We need the seat of a DN150 butterfly valve for water and oil-free air, 0 to 80 °C and 10 bar, with 11 bar in the seat test. It must also seal the shafts and the two pipe flanges, and suction of half a bar must not pull it in.

The iron body is 56 mm wide. Its bore is 158 mm at mid-width, with a 29 mm wide band that opens in bevels towards the faces; each face has a recess 201 mm across and 3 mm deep. Shaft bores of 20 mm enter at top and bottom, and the seat may fill them out to 80 mm from the pipe's axis. In the upper bore a bush starts there; its lead-in, 24 mm across at 78 mm from the axis and 20 mm at 80 mm, is to be filled too.

The disc is 146.5 mm across with a crowned rim 7 mm wide. Its two hubs have flat ends 70.5 mm from the axis and turn through 90 degrees against the seat. These are sizes of the bare iron, and a coat of fused epoxy adds to them. The shafts are 18 mm. Pipe bores are 150 mm or more. Quantity: 6,000 a year.

Suction decides the fixing: the rubber is bonded, by transfer moulding it in the primed body. EPDM of 70 Shore A suits hot water.

Bonded rubber shrinks in its thickness, so the shape is drawn as it lies in the hot mould. The bore is 144.6 mm there and 145.3 mm cold, which leaves the bare disc 0.6 mm of squeeze a side; its coat adds to that, and to the squeeze at the hubs. The seat band is 33 mm wide. Bevels from it open to 168 mm at the faces and give displaced rubber somewhere to go.

Round each shaft hole a flat lies 69.2 mm from the axis, 69.6 mm cold. The hub ends press 0.9 mm into it at every angle. The holes themselves are 17.4 mm, so they grip the 18 mm shafts as a second seal.

The rubber fills both face recesses and stands 1 mm proud in the mould, about 0.8 mm cold. The pipe flanges squeeze it until they reach iron, so no gasket is needed.

CAD program (OpenSCAD, mm):

```openscad
// Liner.

$fn = 180;

DRAFT = 1.5;  // of the castings
STOCK = 2.5;
RING_D = 214;
FACE_TO_FACE = 56;  // EN 558 series 20
RECESS_D = 201;
RECESS_DEPTH = 3;
IRON_BORE = 158;
IRON_BAND = 29;
SEAT_SINK = 2;
BAND = 33;
MOUTH_D = 168;
PROUD = 1;  // of the rubber, for the pipe flanges to squeeze
SPIGOT_Z = 80;
LINER_HOLE = 17.4;  // the holes grip the shafts
RIM_SQUEEZE = 0.6;  // of the cold liner; the disc's coat adds to both
HUB_SQUEEZE = 0.9;
BAND_SHRINK = 0.35;  // the mould's allowance: bonded rubber shrinks in its thickness
FLAT_SHRINK = 0.4;
DISC_D = 146.5;
HUB_Z = 70.5;
SHAFT_D = 20;
FACE = FACE_TO_FACE / 2;
LEAN = tan(DRAFT);
BORE = DISC_D - 2 * (RIM_SQUEEZE + BAND_SHRINK);  // in the mould
FLAT_Z = HUB_Z - HUB_SQUEEZE - FLAT_SHRINK;
BEVEL = (MOUTH_D - BORE) / (FACE_TO_FACE + 2 * PROUD - BAND);
EPS = 0.01;

// A solid of revolution about the pipe's axis, alike on both sides, from [radius, y] points.
module about_bore(half) {
    last = len(half) - 1;
    end = half[last][1];
    other_half = [for (i = [last:-1:1]) [half[i][0], -half[i][1]]];
    rotate([-90, 0, 0])
        rotate_extrude()
            polygon(concat([[0, -end]], other_half, half, [[0, end]]));
}

// The lead-in for the bush in the upper shaft bore, which the rubber fills.
module seat_mouth() {
    translate([0, 0, SPIGOT_Z - SEAT_SINK])
        cylinder(h = SEAT_SINK, r1 = SHAFT_D / 2 + SEAT_SINK, r2 = SHAFT_D / 2);
}

// The wall under the liner stays as cast: a drafted band between two bevels.
module cast_bore() {
    band_r = (IRON_BORE + IRON_BAND * LEAN) / 2;
    end = FACE + STOCK;
    about_bore([
        [IRON_BORE / 2, 0],
        [band_r, IRON_BAND / 2],
        [band_r + (end - IRON_BAND / 2) * BEVEL, end]
    ]);
}

// The room inside the liner: two bevels, and a band with two flats for the disc's hubs.
module waterway() {
    about_bore([
        [MOUTH_D / 2 - (FACE + PROUD) * BEVEL, 0],
        [MOUTH_D / 2 + EPS * BEVEL, FACE + PROUD + EPS]
    ]);
    intersection() {
        rotate([90, 0, 0])
            cylinder(h = FACE_TO_FACE, d = BORE, center = true);
        cube([RING_D, FACE_TO_FACE + 2 * EPS, 2 * FLAT_Z], center = true);
    }
}

module lip() {
    translate([0, FACE + PROUD, 0])
        rotate([90, 0, 0])
            cylinder(h = RECESS_DEPTH + PROUD, d = RECESS_D);
}

// Drawn as it lies in the hot mould: the disc overlaps it by squeeze and shrinkage together
module liner() {
    difference() {
        union() {
            intersection() {
                cast_bore();
                cube([RING_D, FACE_TO_FACE, RING_D], center = true);
            }
            lip();
            mirror([0, 1, 0]) lip();
            cylinder(h = 2 * SPIGOT_Z, d = SHAFT_D, center = true);
            seat_mouth();
        }
        waterway();
        cylinder(h = RING_D, d = LINER_HOLE, center = true);
    }
}

liner();
```
